In our fall arrester a swinging lever presses the safety rope, 9 to 13 mm thick, against a fixed anvil. Please design the anvil.

Datum: the centre of its bolt at the rear face; x runs up the rope, y toward the lever.
- It fills the 14 mm between the frame and the cover.
- The bolt has a 6.85 mm shank, and its 8.7 mm shoulder clamps the front face with 2.5 kN.
- A 6 mm spring pin from the frame, at (19, 1.5), enters 10.7 mm deep and stops it turning.
- The lever pivots at (0, 35.5). Its toe, rounded to 4 mm, reaches 24.3 mm from there. Without rope the toe must come to rest on the anvil and not wedge.
- With the lever open, the underside of a straight 13 mm rope passes at y = 9.9 over the bolt.
- The catch that holds the lever on the rope pivots on the frame at (-25.1, 35.4). It must stop against the anvil at (-24.1, 9.5), 1 to 2.2 mm from the rear face.

The static test presses the rope on it with 29 kN, mainly toward -y, at about x = -6.5. It's used outdoors, and we need 20,000 a year.

The toe needs something to land on, but the straight rope needs the same place free. So the anvil has a crest 12 mm high, which stands 0.8 mm into the toe's path, and a round groove of 12.7 mm through it, with its floor at 9.4 mm. The rope runs in the groove, and the toe rests on the flank of the lands at both sides.

Below the crest the face is hollowed to a 19 mm radius. The pinched rope beds into this hollow. The tip at its lower end, rounded to 2.9 mm, is the catch's stop.

The shape is the same through the width, so it is a slice of extruded aluminium 7075-T6, faced to 14 mm. The groove is straight and can be cut with a ball mill. Hard anodising resists the rope.

There are 3 mm of wall round the pin and 3.5 mm behind the bolt. The pin's hole is blind, so the pin bottoms in it. The shoulder presses on 17.6 mm², which makes 2,500 / 17.6 = 142 MPa, well within the alloy's strength.

The model, in OpenSCAD:

```openscad
// Anvil.

$fn = 96;

REAR_T = 4;
EDGE_R = 1;  // on plates, lever, anvil and catch
EDGE_STEPS = 8;  // facets across each rounded edge
CORE_W = 14;  // lever and anvil
LOWER_TIP = [-22.3, 7.2, 2.9];
APEX = [0, 0, 7];
PIN_ON_ANVIL = [19, 1.5];
UPPER_TIP = concat(PIN_ON_ANVIL, 6);
CREST = [0.3, 8, 4];  // the toe rests on its flank without rope, and can't wedge or pass
HOLLOW = [-13.1, 27.3, -19];  // takes the pinched rope
GROOVE_D = 12.7;
GROOVE_Y = 9.4;  // through the crest, so that 13 mm rope runs straight
SHANK_D = 7;
MOUTH = 0.15;
PIN_D = 6;
PIN_L = 16;
PIN_CHAMFER = 1.3;
PIN_DEEP = PIN_L - PIN_CHAMFER - REAR_T;  // bottomed in the anvil, it bears on the whole of the rear plate
eps = 0.01;

function polar(radius, angle, about = [0, 0]) =
    [about[0] + radius * cos(angle), about[1] + radius * sin(angle)];

// Direction from the centres to the points where the common tangent of two circles touches
function tangent_normal(c0, c1) =
    atan2(c1[1] - c0[1], c1[0] - c0[0])
    - acos((c0[2] - c1[2]) / norm([c1[0] - c0[0], c1[1] - c0[1]]));

// The outline that runs anticlockwise round the circles, along their common tangents.
// A negative radius makes a hollow; inset moves the whole outline inwards.
function belt(circles, inset = 0) =
    let (
        n = len(circles),
        normals = [for (i = [0 : n - 1]) tangent_normal(circles[i], circles[(i + 1) % n])]
    )
    [
        for (i = [0 : n - 1])
            let (
                c = circles[i],
                start = normals[(i + n - 1) % n],
                sweep = (normals[i] - start + 540) % 360 - 180,
                steps = ceil(abs(sweep) * $fn / 360)
            )
            for (j = [0 : steps])
                polar(c[2] - inset, start + sweep * j / steps, c)
    ];

// A belt extruded to a height, with both rims rounded
module rounded_belt(circles, height, r) {
    // [inset, z] of each ring, from the bottom up
    rim = [for (k = [0 : EDGE_STEPS])
        let (a = 90 * k / EDGE_STEPS) [r * (1 - sin(a)), r * (1 - cos(a))]];
    levels = concat(
        rim,
        [for (k = [EDGE_STEPS : -1 : 0]) [rim[k][0], height - rim[k][1]]]
    );
    n = len(belt(circles));
    top = (len(levels) - 1) * n;

    polyhedron(
        points = [for (level = levels) for (p = belt(circles, level[0])) [p[0], p[1], level[1]]],
        faces = concat(
            [[for (i = [0 : n - 1]) i]],
            [[for (i = [n - 1 : -1 : 0]) top + i]],
            [for (k = [0 : len(levels) - 2]) for (i = [0 : n - 1])
                [k * n + i, (k + 1) * n + i, (k + 1) * n + (i + 1) % n]],
            [for (k = [0 : len(levels) - 2]) for (i = [0 : n - 1])
                [k * n + i, (k + 1) * n + (i + 1) % n, k * n + (i + 1) % n]]
        ),
        convexity = 4
    );
}

module shank_hole() {
    rotate_extrude()
        polygon([
            [0, -eps],
            [SHANK_D / 2, -eps],
            [SHANK_D / 2, CORE_W - MOUTH],
            [SHANK_D / 2 + MOUTH + eps, CORE_W + eps],
            [0, CORE_W + eps]
        ]);
}

module anvil() {
    difference() {
        rounded_belt([LOWER_TIP, APEX, UPPER_TIP, CREST, HOLLOW], CORE_W, EDGE_R);
        shank_hole();
    }
}

module pin_hole() {
    translate([PIN_ON_ANVIL[0], PIN_ON_ANVIL[1], -eps])
        cylinder(h = PIN_DEEP + eps, d = PIN_D);
}

// rope groove
module groove() {
    translate([HOLLOW[0], GROOVE_Y + GROOVE_D / 2, CORE_W / 2])
        rotate([0, 90, 0])
            cylinder(h = UPPER_TIP[0] - HOLLOW[0], d = GROOVE_D);
}

difference() {
    anvil();
    pin_hole();
    groove();
}
```
